A motor's angle sensor sits in an open round housing at the rear. This part closes it against dust and splashed water and comes off for service. Distances run rearward from the housing's face.

- Housing: bore 82 mm, with a step at its mouth for an O-ring of 1.5 mm cord, to be squeezed to 1.2 mm.
- Four M4 threads on a 96 mm circle, 90° apart.
- Inside, a screw head on the turning shaft reaches 10.5 mm.
- Fixed leads circle the axis out to 36 mm radius and reach about 9 mm.
- Total length behind the face: up to 25 mm.
- It must stand knocks in handling and be bonded to earth through its seat.
- Quantity: 10,000 a year.

Knocks and the earth bond call for metal, and a shallow dome with ears suits die casting in A380. The joint face and spigot are turned, because they locate the cover and press on the seal.

The spigot is 81.9 mm across and 2.5 mm long, so it enters the 82 mm bore with 0.1 mm of play. The flat flange outside it closes the step and squeezes the cord; no groove is needed in this part.

The dome is 14.5 mm high and its top is 2.5 mm thick. That puts its inner face at 12 mm, 1.5 mm clear of the turning screw head, and leaves room for the leads. The flange is 4 mm thick and carries four ears with 4.5 mm holes. The ears lie outside the dome, so the screw heads are free.

CAD program (FreeCAD, mm):

```python
"""Resolver cover."""

import math
import FreeCAD as App
import Part
from FreeCAD import Vector

STOCK = 0.6  # left on faces that are machined
LEAD_IN = 0.5  # chamfer on bores, spigots and seats
ROOT_R = 0.8
TURRET_D, TURRET_BORE = 90, 82
COVER_H, COVER_WALL, COVER_FLANGE = 14.5, 2.5, 4
COVER_D, COVER_SPIGOT = 80, 2.5
COVER_PCD = 96
COVER_EAR_R = 4.3
COVER_CORNER_R = 2


def quartered(x, y):
    return [(x, y), (-y, x), (-x, -y), (y, -x)]


COVER_SCREWS = quartered(COVER_PCD / 2, 0)


def lathed(points):
    """The solid of revolution about z of a closed profile of (radius, z)."""
    outline = [Vector(r, 0, z) for r, z in points]
    face = Part.Face(Part.makePolygon(outline + outline[:1]))
    return face.revolve(Vector(0, 0, 0), Vector(0, 0, 1), 360)


def circles_at(shape, z, radius):
    """The circular edges of a radius that lie at the height z."""
    return [e for e in shape.Edges if isinstance(e.Curve, Part.Circle)
            and abs(e.CenterOfMass.z - z) < 0.01 and abs(e.Curve.Radius - radius) < 0.01]


def flange_outline(z, inset):
    """The disc with its four ears and rounded inner corners, drawn in by the inset."""
    disc_r = TURRET_D / 2 - inset
    ear_r = COVER_EAR_R - inset
    corner_r = COVER_CORNER_R + inset
    ear_x = COVER_PCD / 2
    # centre of the rounding between the disc and the side of an ear
    cy = COVER_EAR_R + COVER_CORNER_R
    cx = math.sqrt((TURRET_D / 2 + COVER_CORNER_R) ** 2 - cy ** 2)
    a = math.atan2(cy, cx)
    middle = math.radians(135) - a / 2
    mx, my = cx + corner_r * math.cos(middle), cy - corner_r * math.sin(middle)
    dx, dy = disc_r * math.cos(a), disc_r * math.sin(a)
    half = disc_r * math.sqrt(0.5)

    edges = []
    for i in range(4):
        turn = App.Rotation(Vector(0, 0, 1), 90 * i)

        def at(x, y):
            return turn.multVec(Vector(x, y, z))

        edges += [
            Part.Arc(at(dx, -dy), at(mx, -my), at(cx, -ear_r)).toShape(),
            Part.LineSegment(at(cx, -ear_r), at(ear_x, -ear_r)).toShape(),
            Part.Arc(at(ear_x, -ear_r), at(ear_x + ear_r, 0), at(ear_x, ear_r)).toShape(),
            Part.LineSegment(at(ear_x, ear_r), at(cx, ear_r)).toShape(),
            Part.Arc(at(cx, ear_r), at(mx, my), at(dx, dy)).toShape(),
            Part.Arc(at(dx, dy), at(half, half), at(dy, dx)).toShape(),
        ]
    return Part.Wire(edges)


COVER_SPIGOT_R = TURRET_BORE / 2 - 0.05
COVER_HOLE = 4.5
COVER_CONTOUR = [(COVER_SPIGOT_R - LEAD_IN, -COVER_SPIGOT), (COVER_SPIGOT_R, -COVER_SPIGOT + LEAD_IN), (COVER_SPIGOT_R, 0), (COVER_PCD / 2 + COVER_EAR_R + 1, 0)]


def cover_casting():
    draw_in = (COVER_FLANGE + STOCK) * math.tan(math.radians(2.5))
    flange = Part.makeLoft([flange_outline(-STOCK, 0), flange_outline(COVER_FLANGE, draw_in)], True, True)

    dome = lathed([(0, -COVER_SPIGOT - STOCK), (COVER_SPIGOT_R + 0.4, -COVER_SPIGOT - STOCK), (COVER_SPIGOT_R + STOCK, -STOCK), (COVER_SPIGOT_R + STOCK, COVER_FLANGE),
                   (COVER_D / 2 - 1, COVER_H), (0, COVER_H)])
    dome = dome.makeFillet(4, circles_at(dome, COVER_H, COVER_D / 2 - 1))

    room = lathed([(0, -COVER_SPIGOT - STOCK), (COVER_SPIGOT_R - COVER_WALL + 0.3, -COVER_SPIGOT - STOCK), (COVER_SPIGOT_R - COVER_WALL, COVER_FLANGE),
                   (COVER_D / 2 - COVER_WALL - 0.5, COVER_H - COVER_WALL), (0, COVER_H - COVER_WALL)])
    room = room.makeFillet(2, circles_at(room, COVER_H - COVER_WALL, COVER_D / 2 - COVER_WALL - 0.5))

    casting = flange.fuse(dome).removeSplitter().cut(room).removeSplitter()
    return casting.makeFillet(ROOT_R, circles_at(casting, COVER_FLANGE, COVER_SPIGOT_R + STOCK))


cover = cover_casting()
cover = cover.cut(lathed([(0, -COVER_SPIGOT - 2), (0, -COVER_SPIGOT), *COVER_CONTOUR, (COVER_CONTOUR[-1][0], -COVER_SPIGOT - 2)]))
for x, y in COVER_SCREWS:
    cover = cover.cut(Part.makeCylinder(COVER_HOLE / 2, COVER_FLANGE + 2, Vector(x, y, -1)))

result = cover.removeSplitter()
Part.show(result)
```
